In a wafer aligner, a thin side wall meets the underside of the deck at a right angle. Part of the way along each side the two sheets need a joint, out of sight inside. There is one on the left and one on the right, so 600 a year, and one design should serve both.

Datum: the centre of the deck's screw hole, on the deck's underside. In mm:
- The deck's hole is 3.4 across and 5 in from the wall's inner face.
- The wall's hole is also 3.4 across. It lies 5 in front of the datum and 5 below the deck.
- On one side a lift arm moves in a slot in the wall, whose edge is 9.5 in front of the datum. Keep behind it.
- Both sheets come off for service and must draw up flat.
- The joint only keeps the sheets together; no part of the mechanism hangs on it.

A short piece of 10 mm square bar gives both sheets a flat face at a true right angle, and nothing has to be bent or welded. I saw it from drawn 6061-T6, face it to 14 mm, tap it and anodise it.

The two M3 threads cross at right angles but lie 5 mm apart along the bar, which leaves 2 mm of metal between them. On one line they would run into each other in the middle of the block.

Both go right through the 10 mm. The wall's screw can so enter from either face, and the same block fits left and right.

The bar runs 4 mm past the wall's screw in front and 5 mm past the deck's screw behind. Its front end is then 9 mm from the datum, 0.5 mm behind the edge of the arm's slot.

The part in build123d (millimetres):

```python
"""Corner block."""

from build123d import *

UP = (0, 0, 1)
PX = (1, 0, 0)
CUT, CENTRE = Mode.SUBTRACT, [(0, 0)]


def pair(half, middle=0):
    return middle - half, middle + half


def corners(xs, ys):
    return [(xs[0], ys[0]), (xs[1], ys[0]), (xs[1], ys[1]), (xs[0], ys[1])]


def spots(way, level, points):
    """Places of holes and screws on the face that looks along way; points give the other two coordinates."""
    k = [abs(v) for v in way].index(1)
    return [Plane((*p[:k], level, *p[k:]), z_dir=way).location for p in points]


CORNER_Y = 16
CORNER_SIDE_SCREW = (11, 127)
DECK_Z = 132
BAR = 10
CORNER_BLOCK_Y = (-9, 5)


def outline(points, plane=Plane.XY):
    """A sketch through corners (a, b) or (a, b, radius)."""
    with BuildSketch(plane) as sketch:
        Polygon(*[p[:2] for p in points], align=None)
        for a, b, radius in (p for p in points if len(p) == 3):
            fillet(sketch.vertices().sort_by_distance((a, b, 0))[0], radius)
    return sketch.sketch


def slab(points, z0, z1, mode=Mode.ADD):
    extrude(outline(points, Plane.XY.offset(z0)), z1 - z0, dir=UP, mode=mode)


def block(xs, ys, zs, radius=0, mode=Mode.ADD):
    slab([(*c, radius) if radius else c for c in corners(xs, ys)], *zs, mode)


def drill(places, d, depth):
    with Locations(*places):
        Cylinder(d / 2, depth, align=(Align.CENTER, Align.CENTER, Align.MAX), mode=CUT)


side_y, side_z = CORNER_SIDE_SCREW
with BuildPart() as part:
    block(pair(BAR / 2), CORNER_BLOCK_Y, (-BAR, 0))
    drill(spots(UP, 0, CENTRE) + spots(PX, BAR / 2, [(side_y - CORNER_Y, side_z - DECK_Z)]), 3, BAR)

result = part.part
```
